In a three-jaw chuck, a flat scroll drives three sliding pieces, each with a work-holding arm on top. Design one piece that suits all three places. Heights are from the scroll's floor, radii from its centre, with the jaw at its middle mark.

- Scroll: three spiral ribs, 8.5 mm wide, 8 mm high, 18 mm apart, 54 mm lead, between about 210 and 285 mm radius. Seen from above, their radius grows anticlockwise.
- Slot in the chuck body: 50 mm wide. Its T-part is 70 mm wide, from 8 to 20 mm high. The body's bore is 175 mm radius.
- PTFE-lined strips, 9 mm wide and up to 1.7 mm with glue, go between the jaw and the T-part's roof.
- Arm: underside at 32.75 mm, 80 mm wide. It must come off and return to the same place.
- Travel: 116 mm inward, 17 mm outward. It must not wind out.
- Grip: 16 kN along the slot, 100 mm up.
- 60 a year.

With three starts, the ribs arrive alike at each slot, so one drawing serves all three jaws.

The underside has 14 curved gaps at 18 mm pitch, enough to stay on the ribs over the whole travel. They are 9.4 mm wide for 8.5 mm ribs, because one milled curve of 252 mm radius must fit a spiral whose radius changes. Even a single tooth, 8.6 × 50 mm, would carry the 16 kN at 37 MPa in shear. C45 does this unhardened, and blackening slows rust.

The neck is 49.9 mm wide. The flange is 69 mm wide and 9.8 mm high, which leaves room for strip and glue under the slot's roof. A length of 282 mm gives the arm a long seat.

Three M12 threads hold the arm and two 12 mm dowel holes return it to its place. An M8 thread underneath takes a screw whose head meets the body's bore after 17 mm.

The part in build123d (millimetres):

```python
"""Master jaw. X is the radius from the scroll's centre; Z = 0 is the jaw's underside, 0.5 mm above the scroll's floor."""

import math
from build123d import *

PITCH = {4: 0.7, 5: 0.8, 6: 1, 8: 1.25, 10: 1.5, 12: 1.75, 16: 2, 20: 2.5}  # ISO coarse threads
CORE = {4: 3.3, 5: 4.2, 6: 5, 8: 6.8, 10: 8.5, 12: 10.2, 16: 14, 20: 17.5}
RUN_OUT = 3  # pitches of drilled hole under a blind thread
TABLE_TOP = 1180
JAWS = 3
CHUCK_BASE_T = 20
HUB_H = 60
HUB_STEP = 8
HUB_Z = TABLE_TOP + CHUCK_BASE_T
HUB_TOP = HUB_Z + HUB_H
BODY_H = 55
BODY_SEAT = 3
BODY_TRACK = 2
BODY_Z = HUB_TOP - BODY_SEAT
SCROLL_H = 35
SCROLL_PLAY = 0.5
SCROLL_Z = HUB_TOP - HUB_STEP
SCROLL_PITCH, SCROLL_DEPTH = 18, 8
SCROLL_LEAD = JAWS * SCROLL_PITCH
SCROLL_START = 214
RECESS_H = SCROLL_Z + SCROLL_H + SCROLL_PLAY - BODY_Z
SLIDE_W = 50
TEE_W = 70
SLIDE_PLAY = 0.1
LINER_T = 1.5
LINER_BOND = 0.2  # the glue behind a strip at its thickest
LINER_H = LINER_T + LINER_BOND
JAW_FROM, JAW_TO, JAW_GAP, JAW_CURVE = 143, 425, 9.4, 252
JAW_GAPS = [SCROLL_START + k * SCROLL_PITCH for k in range(-2, 12)]
JAW_Z, ARM_Z = BODY_Z + RECESS_H - SCROLL_DEPTH, BODY_Z + BODY_H - BODY_TRACK + LINER_H + SLIDE_PLAY / 2
JAW_H, JAW_FLANGE_H = ARM_Z - JAW_Z, 10 - LINER_BOND
JAW_STOP, JAW_STOP_THREAD, JAW_STOP_AT = 8, 13, 151.5  # a screw under each jaw keeps it from being wound out
ARM_SCREW, ARM_THREAD, ARM_HOLES, ARM_DOWEL, ARM_DOWELS = 12, 18, (169, 241, 313), 12, (205, 277)


def on_face(points, z, flip=False):
    return Locations(*[Location((x, y, z), (180 if flip else 0, 0, 0)) for x, y in points])


def tapped_hole(size, depth):
    Hole(size / 2, depth)
    Hole(CORE[size] / 2, depth + RUN_OUT * PITCH[size])


JAW_ASIDE = SCROLL_LEAD / (2 * math.pi)
JAW_DOWEL_DEPTH, JAW_DRILLED = 14, 21
JAW_NECK, JAW_FLANGE = SLIDE_W - SLIDE_PLAY, TEE_W - 1

with BuildPart() as part:
    with BuildSketch(Plane.YZ.offset(JAW_FROM)):
        Rectangle(JAW_NECK, JAW_H, align=(Align.CENTER, Align.MIN))
        with Locations((0, SCROLL_DEPTH)):
            Rectangle(JAW_FLANGE, JAW_FLANGE_H, align=(Align.CENTER, Align.MIN))
    extrude(amount=JAW_TO - JAW_FROM)
    for gap in JAW_GAPS:
        with BuildSketch():
            with Locations((gap - JAW_CURVE, JAW_ASIDE)):
                Circle(JAW_CURVE + JAW_GAP / 2)
                Circle(JAW_CURVE - JAW_GAP / 2, mode=Mode.SUBTRACT)
            with Locations((gap, 0)):
                Rectangle(2 * SCROLL_PITCH, TEE_W, mode=Mode.INTERSECT)
        extrude(amount=SCROLL_DEPTH, mode=Mode.SUBTRACT)
    with on_face([(x, 0) for x in ARM_HOLES], JAW_H):
        Hole(ARM_SCREW / 2, ARM_THREAD)
        Hole(CORE[ARM_SCREW] / 2, JAW_DRILLED)
    with on_face([(x, 0) for x in ARM_DOWELS], JAW_H):
        Hole(ARM_DOWEL / 2, JAW_DOWEL_DEPTH)
    with on_face([(JAW_STOP_AT, 0)], 0, flip=True):
        tapped_hole(JAW_STOP, JAW_STOP_THREAD)

result = part.part
```
